- Joins a 460 g gripper to a robot arm's wrist. Two identical pieces are used, one on each side of the gripper's middle plane.
- Datum: centre of the arm's mounting face.
- Arm side, either of two: a servo horn with four M3 holes on a 14 mm circle, two for each piece, 4.95 mm from the middle plane, with a centre screw head that needs 7 mm of room; or one M4 bolt for each piece, 13 mm from the middle plane.
- Gripper side: two plates 6 mm apart, with lower edges 6 mm above the face. Each piece may fill half that gap. M3 bolts pass through at ±12 and ±22 mm across, 10 mm up.
- In the gap: hexagon standoffs, 6.4 mm over corners, at (±17, 15.5), and 5 mm spacers at (±30, 12.5).
- The plates slide on after the piece is on the arm.
- Load: 1.1 N m of bending with the arm level.
- 1,600 a year.

The piece must turn a corner from the arm's face into a 3 mm slot, so it is one bent sheet: 3 mm aluminium 5052, which bends at a radius of one thickness without cracking. It is laser-cut, bent, drilled, tumbled and anodised.

The horn screws lie 4.95 mm from the middle plane, and the bend takes up the first 6 mm. A 16 mm tongue therefore stays flat between two bent strips, with 2 mm reliefs beside it, and lies on the horn. The strips are 6 mm wide each. With the M4 bolts, 1.1 N m gives 42 N at a bolt. Over 11.5 mm that is 490 N mm on 18 mm³, or 27 MPa, far below yield.

The legs spread to 26 mm each side to reach the outer bolts and stop 1.5 mm short of the spacers. An 8 mm scallop clears each standoff. The bolt holes sit 10 mm up. The outer ones lie beside the bent strips, so bending does not distort them. The inner ones lie above the strips and start 2.4 mm past the end of the bend, less than one thickness, where bending would pull them out of round. They are therefore left out of the laser cutting and drilled 3.2 mm after bending.

The part in CadQuery (millimetres):

```python
"""Wrist bracket. Both brackets are screwed to the arm first; the plates then slide over their legs."""

import math

import cadquery as cq


def polar(radius, angle):
    return radius * math.cos(math.radians(angle)), radius * math.sin(math.radians(angle))


def both_sides(*points):
    return [(side * x, y) for x, y in points for side in (-1, 1)]


GAP = 6  # between the plates
CLEAR = {2.5: 2.7, 3: 3.2, 4: 4.3, 5: 5.1}
WRIST_BOLTS = both_sides((22, 10), (12, 10))
WRIST_T, WRIST_BEND, WRIST_W, WRIST_REACH, WRIST_HOLE, FLANGE_R = GAP / 2, 3, 32, 19, 13, 8
LEG_FROM, LEG_TO, LEG_H, LEG_R, SCALLOP_D = 8.5, 26, 14, 1, 8
TONGUE_W, TONGUE_END, RELIEF, HORN_SCREW_ROOM = 16, 1.5, 2, 7
HORN_HOLES = [polar(14 / 2, angle) for angle in (-135, -45)]
PILLARS = [*both_sides((17, 15.5)), (0, 51)]


def holes(plane, points, d):
    return cq.Workplane(plane).pushPoints(points).circle(d / 2).extrude(WRIST_T)


def wrist_flange():
    """Half of the flange; its tongue stays flat between the two bends, and lies on the horn."""
    outside = WRIST_BEND + WRIST_T
    end = cq.Workplane("XY", origin=(0, -WRIST_REACH, 0))
    tongue = end.box(TONGUE_W, WRIST_REACH - TONGUE_END, WRIST_T, centered=(True, False, False))
    return (
        end.box(WRIST_W, WRIST_REACH - outside, WRIST_T, centered=(True, False, False))
        .edges("|Z and <Y")
        .fillet(FLANGE_R)
        .union(tongue)
        .cut(holes("XY", [(0, 0)], HORN_SCREW_ROOM))
    )


def wrist_legs():
    outside = WRIST_BEND + WRIST_T
    return (
        cq.Workplane("XZ")
        .pushPoints(both_sides(((LEG_FROM + LEG_TO) / 2, (outside + LEG_H) / 2)))
        .rect(LEG_TO - LEG_FROM, LEG_H - outside)
        .extrude(WRIST_T)
        .edges("|Y")
        .fillet(LEG_R)
        .cut(holes("XZ", PILLARS[:2], SCALLOP_D))
    )


outside = WRIST_BEND + WRIST_T
quarter = cq.Workplane("XY", origin=(0, -outside, 0)).box(
    WRIST_W, outside, outside, centered=(True, False, False)
)
relief = cq.Workplane("XY").box(
    TONGUE_W + 2 * RELIEF, 2 * outside, outside, centered=(True, True, False)
)
bracket = (
    cq.Workplane("YZ", origin=(0, -outside, outside))
    .circle(outside)
    .circle(WRIST_BEND)
    .extrude(WRIST_W / 2, both=True)
    .intersect(quarter)
    .cut(relief)
    .union(wrist_flange())
    .union(wrist_legs())
    .cut(holes("XY", [(0, -WRIST_HOLE)], CLEAR[4]))
    .cut(holes("XY", HORN_HOLES, CLEAR[3]))
    .cut(holes("XZ", WRIST_BOLTS, CLEAR[3]))
)

result = bracket
```
